- Job: three push keys on the outside of a pool robot. Each moves a magnet towards a sealed switch below.
- Datum: the rim of the switch box, z = 0, with the middle key's centre at x = y = 0.
- Box: 94 mm along x, y = −13 to 8, corners 3 mm, walls 2 mm. Inside, hard resin lies at z = −2.5. Two notches in the front wall, 6 mm wide at x = ±15, run from the rim down to the resin and let water in and out.
- Cover: its flat underside is at z = 1.5 and its top at z = 4.5. Three openings, 20 × 8 mm with 3 mm corners, stand at x = −30, 0 and 30.
- Magnets: 2 mm across and 2 mm high, at y = −1 under each key, lower face at z = 0 when at rest.
- Switches close after about 1.7 mm of travel.
- Water stands on both sides; wet fingers, sun, chlorine.
- Quantity: 20,000 a year.

The keys need 1.7 mm of travel and a return spring that neither rusts nor jams. A single silicone mat gives both, and stands sun and chlorine. It is pressed and cured in a mould.

The mat's 1.5 mm rim fills the gap between box and cover, but a flat rim would have a squeeze of 0 mm there, and a pressed key's web could pull it inward. So a bead runs all round the rim's top, 0.8 mm wide and 0.3 mm high. The cover squeezes it by those 0.3 mm, which holds the rim on the box's wall. Inside the rim the underside is hollowed by 0.8 mm, which leaves a 0.7 mm web that lets each key sink. The resin stops it after 2.5 mm.

Each key is 19.2 × 7.2 mm, 0.4 mm clear of its opening all round, and stands 1.5 mm proud so that a finger finds it. The magnet's pocket is 1.7 mm across and grips it by stretch.

Behind the keys the web is only 2.4 mm wide, against 7.4 mm in front. It stretches by about 45% at full travel, so this edge should be cycle-tested.

The part in build123d (millimetres):

```python
"""Keypad. On, off and programme: three keys on a mat, held between the switch box and the cover, each with a magnet.

Drawn in the robot's frame: the brief's datum lies at x = 0, y = 206, z = 215.5.
"""

import math
from build123d import *

DRAFT = 0.6
WALL = 3  # thickness of the cover
TERRACE_Z, KEY_Y, KEY_XS = 220, 206, (-30, 0, 30)


def tan(angle):
    return math.tan(math.radians(angle))


def rect(x0, x1, y0, y1, r=0):
    return [(x0, y0, r), (x1, y0, r), (x1, y1, r), (x0, y1, r)]


def outline(corners, z=0, inset=0):
    """A closed wire through corners (x, y) or (x, y, radius), at height z and drawn in by inset."""
    points = [Vector(c[0], c[1], z) for c in corners]
    hand = math.copysign(1, sum(a.cross(b).Z for a, b in zip(points, points[1:] + points[:1])))
    turns = []
    for k, corner in enumerate(corners):
        come, go = (points[k] - points[k - 1]).normalized(), (points[(k + 1) % len(points)] - points[k]).normalized()
        bend = math.atan2(come.cross(go).Z, come.dot(go))
        left = Vector(0, 0, 1).cross(come + go).normalized()
        tip = points[k] + left * (hand * inset / math.cos(bend / 2))
        way = math.copysign(1, bend)
        r = max(corner[2] - way * hand * inset, 0.3) if len(corner) > 2 and corner[2] else 0
        reach = r * abs(math.tan(bend / 2))
        turns.append((tip - come * reach, tip + left * (way * r * (1 / math.cos(bend / 2) - 1)), tip + go * reach, r))
    edges = []
    for (start, middle, end, r), following in zip(turns, turns[1:] + turns[:1]):
        if r:
            edges.append(Edge.make_three_point_arc(start, middle, end))
        edges.append(Edge.make_line(end, following[0]))
    return Wire(edges)


def ruled(*sections):
    """A solid through outlines of lines and arcs, with planes and cones between them."""
    faces = [Face(sections[0]), Face(sections[-1])]
    for low, high in zip(sections, sections[1:]):
        for a, b in zip(low.edges(), high.edges()):
            if a.geom_type == GeomType.LINE:
                faces.append(Face(Wire.make_polygon([a @ 0, a @ 1, b @ 1, b @ 0])))
            elif (a.arc_center - b.arc_center).cross(a.normal()).length < 1e-6:
                faces.append(Face.revolve(Edge.make_line(a @ 0, b @ 0), math.degrees(a.length / a.radius), Axis(a.arc_center, (a % 0).cross(a % 0.1))))
            else:
                faces.append(Face.make_surface_from_curves(a, b))
    return Solid(Shell(faces))


def prism(corners, z0, z1, draft=DRAFT, inset=0, plane=Plane.XY):
    """The outline at z0, drawn to z1 with draft; a negative draft widens it."""
    if not draft:
        return plane * Solid.extrude(Face(outline(corners, z0, inset)), (0, 0, z1 - z0))
    return plane * ruled(outline(corners, z0, inset), outline(corners, z1, inset + abs(z1 - z0) * tan(draft)))


def post(at, d, z0, z1, draft=DRAFT, plane=Plane.XY):
    """A round boss or hole, d across at z0 and narrowing toward z1."""
    foot = Plane((*at, z0), x_dir=(1, 0, 0), z_dir=(0, 0, z1 - z0))
    height = abs(z1 - z0)
    return plane * (Solid.make_cone(d / 2, d / 2 - height * tan(draft), height, foot) if draft else Solid.make_cylinder(d / 2, height, foot))


BOX = rect(-47, 47, KEY_Y - 13, KEY_Y + 8, 3)
BOX_TOP = TERRACE_Z - WALL - 1.5
REED_Y = KEY_Y - 1
MAGNET_D = 2
MAGNET_H = 2

with BuildPart() as pad:
    add(prism(BOX, BOX_TOP, BOX_TOP + 1.5, 0))
    add(prism(BOX, BOX_TOP, BOX_TOP + 0.8, 0, 2), mode=Mode.SUBTRACT)  # a thin web lets the keys travel
    add(prism(BOX, BOX_TOP + 1.5, BOX_TOP + 1.8, 0, 0.6) - prism(BOX, BOX_TOP + 1.5, BOX_TOP + 1.8, 0, 1.4))  # a bead, which the cover squeezes to hold the rim
    for x in KEY_XS:
        add(prism(rect(x - 10, x + 10, KEY_Y - 4, KEY_Y + 4, 3), BOX_TOP, BOX_TOP + 1.5, 0, 0.4))
        add(prism(rect(x - 10, x + 10, KEY_Y - 4, KEY_Y + 4, 3), BOX_TOP + 1.5, TERRACE_Z + 1.5, 2, 0.4))
        add(post((x, REED_Y), MAGNET_D - 0.3, BOX_TOP, BOX_TOP + MAGNET_H, 0), mode=Mode.SUBTRACT)  # stretched over the magnet

result = pad.part
```
